A rescue drone's body is a lengthwise truss, and we need its bottom rail, one for each side, six a year. Measure from the craft's centre. The rail's axis lies 150 mm out at mid-length, 121 mm at 650 mm along, 90 mm at 940 mm and 17 mm at its ends, 1,400 mm fore and aft, where a cap joins both rails.

It rests on level crossbars at 115, 650, 875 and 1,005 mm each way. At the last two, bolts pass 29 mm either side of its axis. Truss members hold it from above at 4, 356, 364, 716, 750 and 940 mm each way, and a raked one at about 1,280 mm; light diagonals meet it at 62 mm one way and 298 mm the other. At full thrust the bars at 875 and 1,005 mm each pull it down with up to 1.7 kN. All joints are welded, outdoors in rain.

The worst bending comes from the pull at 1,005 mm, between supports at 940 and 1,280: 1,700 N x 65 x 275 / 340 = 89 N m. A 30 x 2.5 mm tube has a section modulus of 1,372 mm³, so it sees 65 MPa. Welded 6061 holds about 110 MPa, which leaves a fair margin. The 30 mm diameter also passes easily between the bolts.

The given points lie on one arc of 7,400 mm radius, so the tube is rolled in a single setting. The last 70 mm at each end stay straight, which gives the cap a plain end to close. A round tube also sits on each level crossbar along a line, whatever its angle in plan, so no seat has to be cut.

The end caps and welds seal the tube. A 3 mm hole underneath at mid-length lets hot gas out during welding and water out afterwards.

CAD program (CadQuery, mm):

```python
"""Lower chord, the truss's bottom rail. The origin lies on its axis at mid-length, 150 mm out from the craft's centre; x points outward, y along the craft, z up."""

import math
import cadquery as cq

LOWER_CHORD_D, LOWER_CHORD_WALL = 30, 2.5
VENT = 3  # in each tube that welding closes
HALF_WIDTH = 150
LOWER_BOW, LOWER_BOW_END, NOSE_Y = 7400, 1330, 1400


def bow(y, radius, end):
    """Half the truss's width at y: an arc as far as end, straight beyond it."""
    on_arc = min(abs(y), end)
    turn = math.asin(on_arc / radius)
    return HALF_WIDTH - radius * (1 - math.cos(turn)) - (abs(y) - on_arc) * math.tan(turn)


def lower_point(y):
    return cq.Vector(bow(y, LOWER_BOW, LOWER_BOW_END) - HALF_WIDTH, y, 0)


start, bend_start, middle, bend_end, end = [
    lower_point(y) for y in (-NOSE_Y, -LOWER_BOW_END, 0, LOWER_BOW_END, NOSE_Y)
]

path = (
    cq.Workplane("XY")
    .moveTo(start.x, start.y)
    .lineTo(bend_start.x, bend_start.y)
    .threePointArc((middle.x, middle.y), (bend_end.x, bend_end.y))
    .lineTo(end.x, end.y)
)

chord = (
    cq.Workplane(cq.Plane(origin=start, xDir=(0, 0, 1), normal=bend_start - start))
    .circle(LOWER_CHORD_D / 2)
    .circle(LOWER_CHORD_D / 2 - LOWER_CHORD_WALL)
    .sweep(path)
)

vent = cq.Workplane("XY").circle(VENT / 2).extrude(-LOWER_CHORD_D)

result = chord.cut(vent)
```
